- Sliding body of a linear stage: it holds the ball nut and runs on two rows of balls. Datum: screw axis, x across, z up.
- Nut: 28 mm outside, 45 mm long, with a 4 mm keyway and an oil hole 6 mm from one end; the screw is 15 mm.
- Guide: 6.35 mm balls at x ±29.75, z -9.5, returning at x ±20 at the same height.
- Channel round it: 60 mm wide; floor at z -21.5 for |x| < 13, rising to z -17.5 at the walls.
- Saddle, 75 mm long, sits at z +14 on four M6 screws, 46 x 46 mm. A groove under it, 26 mm wide, reaches z +18.5. Its cheeks reach down to z +9 beside the block, 59.1 mm apart.
- End caps: M3 screws in 6 mm sleeves at x ±22.5, z 0. Grease comes from one cap.
- Load: 694 N thrust, 2.08 kN and 3.8 N m at peak; 25 N m of pitching; 1.04 kN on each sleeve at the stops.
- 500 a year.

Ball grooves need a hard skin, while a body full of threads needs a tough core. 16MnCr5, case hardened, gives both. It is milled, the nut's seat and thread are turned in one chucking, and grooves, seat, top and sides are ground after hardening. All threads are covered with stop-off paint before carburising, or their thin crests would harden right through and chip.

- Size: 59 x 75 mm, 0.5 mm clear of each channel wall. The saddle's cheeks leave only 0.05 mm on each side, so the sides are ground to width.
- With the top at z +14, a 28 mm seat would just break through it. A ridge to z +18 leaves 4 mm of wall over the nut and about 3 mm over the wider thread and chamber, and a belly to z -20 leaves 6 mm below, which also gives the key screw its thread.
- The nut goes in against a shoulder. An M30 x 1 thread behind it takes a clamp ring.
- A 30 mm chamber round the nut's oil hole is the grinding run-out. A 2.5 mm hole feeds it with grease from the cap.
- Return holes are 6.8 mm, with about 3 mm of steel to the grooves.
- Two side recesses in the top each have an M3 thread.

The part in CadQuery (millimetres):

```python
"""Block.

The origin lies 32 mm below the screw axis, at the middle of the block's length: z here is the brief's z plus 32. The motor is toward -y.
"""

import math

import cadquery as cq

AXIS_Z = 32
LEAD_IN = 0.5
HOLE_EDGE = 0.3
THREAD = {2.5: (0.45, 2.05, 2.9), 3: (0.5, 2.5, 3.4), 4: (0.7, 3.3, 4.5), 5: (0.8, 4.2, 5.5), 6: (1, 5, 6.6)}
DRILL_PAST = 3  # pitches that a blind hole is drilled past its thread
GUIDE_BALL = 6.35
GUIDE_X, GUIDE_Z = 29.75, 22.5
GROOVE_R, CONTACT_ANGLE = 3.3, math.radians(45)  # gothic arch, 0.52 of the ball: each ball bears at four points, and its grade sets a light preload
ARCH_SHIFT = cq.Vector(math.cos(CONTACT_ANGLE), math.sin(CONTACT_ANGLE), 0) * (GROOVE_R - GUIDE_BALL / 2)  # a flank's centre lies so far behind the ball's
GROOVE_ENTRY = [(3.45, 0), (3.2, 1.5), (3.17, 6)]  # lead-in and crown at each end of a groove: radius, and how far from the end
RETURN_X = 20
RETURN_D = 6.8
NUT_D = 28
NUT_L = 45
BLOCK_W, BLOCK_L = 59, 75
BLOCK_Z = (16, 46)
BOSS_H, BELLY_W, RIDGE_W = 4, 23, 16  # the wall round the nut stands out below and above, with flanks at 45 degrees
SCREW_WAY_D = 17
RING_D = 30
RING_L = 10
RING_SUNK = 0.5
RING_THREAD, RING_RELIEF_D, RING_RELIEF_W = 11.5, 30.2, 2
NUT_Y = RING_SUNK + RING_L - BLOCK_L / 2
NUT_SHOULDER_Y = NUT_Y + NUT_L
CHAMBER_D, CHAMBER_L = 30, 9  # run-out of the ground seat; it leads grease to the nut's oil hole
GREASE_HOLE_D, GREASE_HOLE_X = 2.5, 13.5
BLOCK_SCREWS = [(i * 23, j * 23) for i in (1, -1) for j in (1, -1)]
BLOCK_THREAD = 10
RECESS_X, RECESS_L, RECESS_DEPTH, RECESS_R = 15, 30, 2.5, 3.5
RECESS_HOLE_X, RECESS_THREAD = 23, 5
CAP_SCREWS = [(s * 22.5, AXIS_Z) for s in (1, -1)]
CAP_THREAD = 8
QUENCH_FILLET = 0.5
SLEEVE_SEAT_D = 6.05
SLEEVE_SEAT_L = 1.1


def facing_motor(y):
    """A face square to the rail that looks toward the motor: its x and y are the stage's x and z."""
    return cq.Plane(origin=(0, y, 0), xDir=(1, 0, 0), normal=(0, -1, 0))


def facing_far(y):
    """A face square to the rail that looks away from the motor: its x and y are the stage's -x and z."""
    return cq.Plane(origin=(0, y, 0), xDir=(-1, 0, 0), normal=(0, 1, 0))


def facing_up(z):
    return cq.Plane(origin=(0, 0, z), xDir=(1, 0, 0), normal=(0, 0, 1))


def both_sides(half):
    """A symmetric outline from its right half."""
    return [*half, *((-x, z) for x, z in reversed(half))]


def drilled_depth(size, depth):
    return depth + DRILL_PAST * THREAD[size][0]


def blind_holes(plane, points, d, depth):
    return cq.Workplane(plane).pushPoints(points).circle(d / 2).extrude(-depth)


def tapped_holes(plane, points, size, depth):
    return blind_holes(plane, points, size, depth).union(
        blind_holes(plane, points, THREAD[size][1], drilled_depth(size, depth))
    )


def flank_centres(side, way):
    """Centres of the upper and the lower flank of a ball groove on that side of the stage; way is 1 in the rail, -1 in the block."""
    return [(side * (GUIDE_X - way * ARCH_SHIFT.x), GUIDE_Z - up * ARCH_SHIFT.y) for up in (1, -1)]


def gothic_arch(side, way):
    upper, lower = (
        cq.Workplane(facing_motor(BLOCK_L / 2)).moveTo(*centre).circle(GROOVE_R).extrude(BLOCK_L)
        for centre in flank_centres(side, way)
    )
    return upper.intersect(lower)


def groove_entries():
    """What is ground out of the grooves' ends: the balls take up their load little by little."""
    return (
        cq.Workplane("XY", origin=(GUIDE_X, -BLOCK_L / 2, GUIDE_Z))
        .polyline([(0, 0), *GROOVE_ENTRY, (0, GROOVE_ENTRY[-1][1])])
        .close()
        .revolve(360, (0, 0), (0, 1))
        .mirror("YZ", union=True)
        .mirror("XZ", union=True)
    )


def nut_bore():
    """The nut's seat with the ring's thread before it and the grease chamber at its end."""
    shoulder = BLOCK_L / 2 + NUT_SHOULDER_Y
    relief_end = RING_THREAD + RING_RELIEF_W
    return (
        cq.Workplane("XY", origin=(0, -BLOCK_L / 2, AXIS_Z))
        .polyline([
            (0, 0),
            (RING_D / 2 + HOLE_EDGE, 0),
            (RING_D / 2, HOLE_EDGE),
            (RING_D / 2, RING_THREAD),
            (RING_RELIEF_D / 2, RING_THREAD),
            (RING_RELIEF_D / 2, relief_end),
            (NUT_D / 2 + LEAD_IN, relief_end),
            (NUT_D / 2, relief_end + LEAD_IN),
            (NUT_D / 2, shoulder - CHAMBER_L),
            (CHAMBER_D / 2, shoulder - CHAMBER_L),
            (CHAMBER_D / 2, shoulder),
            (0, shoulder),
        ])
        .close()
        .revolve(360, (0, 0), (0, 1))
    )


bottom, top = BLOCK_Z
block = (
    cq.Workplane(facing_far(-BLOCK_L / 2))
    .polyline(both_sides([(BELLY_W / 2, bottom - BOSS_H), (BELLY_W / 2 + BOSS_H, bottom), (BLOCK_W / 2, bottom), (BLOCK_W / 2, top - LEAD_IN),
                          (BLOCK_W / 2 - LEAD_IN, top), (RIDGE_W / 2 + BOSS_H, top), (RIDGE_W / 2, top + BOSS_H)]))
    .close()
    .pushPoints([(RETURN_X, GUIDE_Z), (-RETURN_X, GUIDE_Z)])
    .circle(RETURN_D / 2)
    .pushPoints([(0, AXIS_Z)])
    .circle(SCREW_WAY_D / 2)
    .extrude(BLOCK_L)
)
for side in (1, -1):
    block = block.cut(gothic_arch(side, -1))
block = block.cut(groove_entries())

for end in (facing_motor(-BLOCK_L / 2), facing_far(BLOCK_L / 2)):
    block = block.cut(tapped_holes(end, CAP_SCREWS, 3, CAP_THREAD))
    block = block.cut(blind_holes(end, CAP_SCREWS, SLEEVE_SEAT_D, SLEEVE_SEAT_L))

block = block.cut(nut_bore())  # the nut goes in from the motor's side

# from the far cap's hollow to the chamber
block = block.cut(
    blind_holes(facing_far(BLOCK_L / 2), [(-GREASE_HOLE_X, AXIS_Z)], GREASE_HOLE_D, BLOCK_L / 2 - NUT_SHOULDER_Y)
)

# the key screw
block = block.cut(
    cq.Workplane("XY", origin=(0, NUT_Y + NUT_L / 2, bottom - BOSS_H)).circle(6 / 2).extrude(AXIS_Z - bottom)
)

recesses = (
    cq.Workplane(facing_up(top))
    .rarray(2 * RECESS_X + BLOCK_W / 2, 1, 2, 1)
    .rect(BLOCK_W / 2, RECESS_L)
    .extrude(-RECESS_DEPTH)
    .edges("|Z")
    .fillet(RECESS_R)
    .faces("<Z")
    .edges()
    .fillet(QUENCH_FILLET)
)
block = block.cut(recesses)
block = block.cut(
    tapped_holes(facing_up(top - RECESS_DEPTH), [(s * RECESS_HOLE_X, 0) for s in (1, -1)], 3, RECESS_THREAD)
)
block = block.cut(tapped_holes(facing_up(top), BLOCK_SCREWS, 6, BLOCK_THREAD))

result = block
```
